The spare wheel of an off-road vehicle hangs on a gate that turns about a vertical hinge. This part joins the gate's main arm to the hinge sleeve.

Datum: the elbow, where the two centrelines meet, at mid-height.
- Main arm: box tube, 50 mm wide and 100 mm high outside, 4 mm wall, 8 mm corners. It meets this part at 10 degrees in plan. Holes in its walls keep its hollow open to the air during welding and coating.
- Hinge sleeve: 50 mm diameter, upright, axis 293 mm from the elbow. It reaches from 54 mm below mid-height to 50 mm above.
- A tube of 42.4 mm diameter is welded upright on top, 174 mm from the elbow. It has no other opening and must breathe during welding and coating.
- The sleeve's grease nipple sits at the back, 75 degrees round from this part's centreline, and must stay reachable.
- With the gate open, the bending moment at the sleeve is 0.65 kNm.

1,500 a year, outdoors.

Carrying on with the main arm's own section lets the joint meet wall to wall, so I use the same 50 x 100 x 4 box tube in S235, set on edge. Its section modulus is about 27 cm³, so 0.65 kNm gives 24 MPa in the full section next to the sleeve. The weld there matters more than the tube.

The elbow is a plain mitre: each tube is sawn at 5 degrees, half the bend. At the other end the top and bottom walls are coped to the sleeve's 25 mm radius, so they wrap round it and the weld follows a long curve. The side walls stop 14 mm short of the hinge axis, where they run out against the sleeve's flanks. This also leaves the nipple free, since its axis passes about 7 mm from the wall's corner.

A 6 mm hole in the top wall, under the upright tube, joins the two hollows so that gas can escape.

The part in OpenSCAD (millimetres):

```openscad
// Hinge arm.

$fn = 96;

ARM_W = 50;
ARM_H = 100;
ARM_WALL = 4;
ARM_R = 8;
ARM_SWEEP = 10;
ARM_REACH = 293;
COPE = 14;  // the side walls of the hinge arm end this far from the pivot
VENT = 6;  // diameter of the vent hole
SLEEVE_D = 50;
LEG_RIGHT = 174;

eps = 0.01;

module rounded_rect(w, h, r) {
    offset(r = r)
        square([w - 2 * r, h - 2 * r], center = true);
}

module box_tube(start, end) {
    translate([start, 0, 0])
        rotate([90, 0, 90])
            linear_extrude(end - start)
                difference() {
                    rounded_rect(ARM_W, ARM_H, ARM_R);
                    rounded_rect(ARM_W - 2 * ARM_WALL, ARM_H - 2 * ARM_WALL, ARM_R - ARM_WALL);
                }
}

// everything behind the mitre plane through the origin
module mitre() {
    rotate([0, 0, -ARM_SWEEP / 2])
        translate([-2 * ARM_W, -ARM_H, -ARM_H])
            cube([2 * ARM_W, 2 * ARM_H, 2 * ARM_H]);
}

module sleeve() {
    translate([ARM_REACH, 0, 0])
        cylinder(d = SLEEVE_D, h = 2 * ARM_H, center = true);
}

module vent() {
    translate([LEG_RIGHT, 0, ARM_H / 2 - ARM_WALL - eps])
        cylinder(d = VENT, h = ARM_WALL + 2 * eps);
}

difference() {
    box_tube(-ARM_W, ARM_REACH - COPE);
    mitre();
    sleeve();
    vent();
}
```
